- The middle of a delta robot's rod, between two bonded end fittings. Rods work in pairs, and equal lengths keep the platform level.
- The fittings' ball centres must end up 600 mm apart. Each has a shoulder 14 mm across, 58 mm from its ball centre.
- Beyond the shoulder is a spigot 24 mm long, with two centring lands 12.16 mm in diameter.
- A 3 mm dowel stands out of each spigot, 3.5 mm from the shoulder. It sets the fitting's angle; both fittings must face the same way.
- In a crash the rod sees up to 1,900 N of compression before its joints release. It must survive.
- Wet cleaning; low mass wanted.
- 1,200 a year.

Two 58 mm fittings leave 600 − 116 = 484 mm between the shoulders. The tube is sawn, then faced to that length within 0.05 mm, because a difference within a pair would tilt the platform.

Buckling picks the material. A 14 × 1 mm tube has I = 868 mm⁴. Over 600 mm, stainless steel buckles at about 4,600 N, well above 1,900 N. The same tube in aluminium would buckle at about 1,640 N, below the crash load. Drawn 304 also needs no paint.

Both ends are reamed to 12.2 mm, 26 mm deep, so the lands centre with 0.04 mm of play and the spigot cannot bottom. The wall there is still 0.9 mm. A 3 mm slot at each end takes the dowel, and the two are cut in line, so the fittings need no bonding jig. A 2 mm hole lets air out as the second spigot goes in.

CAD program (FreeCAD, mm):

```python
"""Forearm tube. Faced to length and reamed at both ends; the dowels' two slots are cut in line, on +X."""

import FreeCAD as App
import Part
from FreeCAD import Vector

ROD_L = 600
SOCKET_L = 58
TUBE_D, TUBE_WALL = 14, 1
TUBE_SEAT_D = 12.2
SPIGOT_L = 24
ROD_DOWEL_D = 3
ROD_DOWEL_AT = 3.5
TUBE_VENT_D = 2


def hole(origin, way, d, depth, lead=0):
    """The cutter for a hole in a face whose outward normal is way; lead chamfers the mouth."""
    cutter = Part.makeCylinder(d / 2, depth, origin, -way)
    if lead:
        cutter = cutter.fuse(Part.makeCone(d / 2 + lead, d / 2, lead, origin, -way))
    return cutter


def slot(z, length, width):
    """The cutter for a slot along Z, centred on z, from the axis out through +X."""
    r = width / 2
    h = length / 2 - r
    a, b = Vector(0, -r, z - h), Vector(0, r, z - h)
    c, d = Vector(0, r, z + h), Vector(0, -r, z + h)
    wire = Part.Wire([
        Part.Arc(a, Vector(0, 0, z - length / 2), b).toShape(),
        Part.LineSegment(b, c).toShape(),
        Part.Arc(c, Vector(0, 0, z + length / 2), d).toShape(),
        Part.LineSegment(d, a).toShape(),
    ])
    return Part.Face(wire).extrude(Vector(TUBE_D, 0, 0))


TUBE_L, TUBE_SEAT_L, TUBE_SLOT_L = ROD_L - 2 * SOCKET_L, SPIGOT_L + 2, ROD_DOWEL_AT + ROD_DOWEL_D
TUBE_ENDS = ((Vector(0, 0, 0), Vector(0, 0, -1)), (Vector(0, 0, TUBE_L), Vector(0, 0, 1)))
TUBE_VENT = (Vector(TUBE_D / 2, 0, TUBE_SEAT_L + 4), Vector(1, 0, 0))  # lets the air out as the second spigot goes in; a drop of glue then shuts it

tube = Part.makeCylinder(TUBE_D / 2, TUBE_L)
tube = tube.cut(Part.makeCylinder(TUBE_D / 2 - TUBE_WALL, TUBE_L))
for origin, way in TUBE_ENDS:
    tube = tube.cut(hole(origin, way, TUBE_SEAT_D, TUBE_SEAT_L, 0.3))
for z in (0, TUBE_L):
    tube = tube.cut(slot(z, 2 * TUBE_SLOT_L, ROD_DOWEL_D))
tube = tube.cut(hole(*TUBE_VENT, TUBE_VENT_D, TUBE_D / 2))

result = tube.removeSplitter()
Part.show(result)
```
